Each arm of a small shaking robot starts with this joint piece. It lets the arm swivel and tilt by hand, and then holds it by friction. The datum is the upright swivel axis, at the middle of the body's lug.
- Lug: 2.8 mm thick within 4.4 mm of the axis; beyond that, toward the arm, the plate is 2 mm thick. Its rim is 5 mm from the axis, with a notch on either side for the swing.
- Arm: two flat leaves, 3.0 mm together and 11.4 mm high, on a level axis across the arm, 13 mm out.
- Clamped faces: lug and leaves are dished round their bolts, 7 mm across and 0.1 mm deep, so only the rims bear.
- Bolts: M2.5 by 8, head 4.5 mm; nuts 5 mm across flats, 2 mm high. One screwdriver, no spanner.
- Swing: 75° each way in swivel, 110° in tilt.
- Each joint must hold 75 N·mm, with its bolt at 50 N.
- Inward of the swivel axis there is 7 mm of room.
- 300,000 a year.

Two axes at right angles suggest two forks, and I make them one piece: a level fork for the lug and an upright one for the arm. ABS is stiff enough to clamp and takes falls. The slots cross, so the mould needs two slides; at 300,000 a year that is cheaper than joining two mouldings.

The slots are 2.84 and 3.04 mm wide, only 0.04 mm over what they hold, so the bolt's force goes into friction and not into bending the 1.3 mm lips. Chamfered mouths let the tongues in. With 50 N on two faces of about 4 mm mean radius and friction of 0.3, each joint holds 120 N·mm.

Hubs of 8.9 mm carry a 5.15 mm hexagon pocket on both sides, so the nut can go on either and can't turn. Two small webs stop the lug with the holes in line, which spares the child some fumbling, and they leave the tilting arm its swing.

The part in CadQuery (millimetres):

```python
"""Arm support. Two crossed forks: the level one about z takes the plate's lug, the upright one the arm."""

import math
import cadquery as cq

DRAFT = 1  # degrees, on moulded walls
EDGE = 0.4  # rounded edges and lead-ins
PLATE_T = 2
LUG_T, LUG_PAD_R = 2.8, 4.4  # over the friction pads above and below
ARM_W = 11.4
SUPPORT_L = 13
LEAF_T = 1.5  # each of the arm's two leaves
LIP_T = 1.3  # lips and cheeks of the support
HUB_D, HUB_H = 8.9, 5.2  # bosses round the bolts; height from the middle plane
POCKET_AF, POCKET_FLOOR = 5.15, 2.8  # for an ISO 4032 M2.5 nut
BOLT_HOLE = 2.7
FORK_PLAY, FORK_LEAD = 0.04, 0.4  # each fork is that much wider than its tongue until its bolt is tight, and is chamfered
FORK_LAND = 2.5  # the cheeks are flat so far above and below the tilt bolt, and drafted beyond
STOP_PLAY = 0.05
STOP_W = 0.9
TOP = PLATE_T / 2


def polar(radius, angle):
    return radius * math.cos(math.radians(angle)), radius * math.sin(math.radians(angle))


def lean(length, angle=DRAFT):
    """How far a drafted wall leans over that length."""
    return abs(length) * math.tan(math.radians(angle))


def fork_outline(height):
    """A fork's leaf: round about its own bolt, narrowing to the height of the other bolt's boss."""
    run = SUPPORT_L - HUB_D / 2 - 0.5
    slant = math.degrees(math.atan2(HUB_H, run) + math.acos(ARM_W / 2 / math.hypot(run, HUB_H)))
    x, y = polar(ARM_W / 2, slant)
    return (
        cq.Workplane("XY", origin=(0, 0, height))
        .moveTo(x, -y)
        .lineTo(run, -HUB_H)
        .lineTo(SUPPORT_L, -HUB_H)
        .lineTo(SUPPORT_L, HUB_H)
        .lineTo(run, HUB_H)
        .lineTo(x, y)
        .threePointArc((-ARM_W / 2, 0), (x, -y))
        .close()
    )


level = cq.Plane.named("XY")
upright = cq.Plane(origin=(SUPPORT_L, 0, 0), xDir=(-1, 0, 0), normal=(0, 1, 0))
forks = ((level, LUG_T, 0), (upright, 2 * LEAF_T, lean(ARM_W - FORK_LAND)))
bottom = SUPPORT_L - HUB_D / 2 - 0.1

support = cq.Workplane("XY")
for plane, tongue, _ in forks:
    web = cq.Workplane("XY", origin=(bottom, 0, 0)).box(
        SUPPORT_L - bottom, 2 * HUB_H, tongue + 2 * FORK_LEAD, centered=(False, True, True)
    )
    fork = (
        fork_outline((tongue + FORK_PLAY) / 2)
        .extrude(LIP_T - FORK_PLAY / 2)
        .faces(">Z")
        .edges("not >X")
        .fillet(EDGE)
        .faces("<Z")
        .edges("not >X")
        .chamfer(FORK_LEAD)
        .mirror("XY", union=True)
        .union(web)
    )
    hub = (
        cq.Workplane(plane)
        .transformed(rotate=(0, 0, 180))
        .cylinder(2 * HUB_H, HUB_D / 2)
        .edges("%CIRCLE")
        .fillet(EDGE)
    )
    support = support.union(cq.Workplane(obj=fork.val().moved(plane.location))).union(hub)

for plane, tongue, flare in forks:
    half = (tongue + FORK_PLAY) / 2
    side = [(-ARM_W, -half - flare), (-FORK_LAND, -half), (FORK_LAND, -half), (ARM_W, -half - flare)]
    slot = (
        cq.Workplane(cq.Plane(plane.toWorldCoords((bottom, 0, 0)), plane.yDir, plane.xDir))
        .polyline(side + [(-u, -v) for u, v in side])
        .close()
        .extrude(-2 * SUPPORT_L)
    )
    bolt = cq.Workplane(plane).cylinder(2 * ARM_W, BOLT_HOLE / 2)
    support = support.cut(slot).cut(bolt)
    for side in (-1, 1):
        pocket = (
            cq.Workplane(plane)
            .workplane(offset=side * POCKET_FLOOR)
            .polygon(6, POCKET_AF / math.cos(math.radians(30)))
            .extrude(side * HUB_H)
        )
        support = support.cut(pocket)

# two webs between the cheeks stop the lug's pads, and leave the arm its whole swing
near = TOP + 0.1
stops = (
    cq.Workplane("XZ")
    .workplane(offset=-(LEAF_T + FORK_PLAY))
    .pushPoints([(LUG_PAD_R + STOP_PLAY + STOP_W / 2, side * (near + LUG_T / 2 + LIP_T) / 2) for side in (-1, 1)])
    .rect(STOP_W, LUG_T / 2 + LIP_T - near)
    .extrude(2 * (LEAF_T + FORK_PLAY))
)

result = support.union(stops)
```
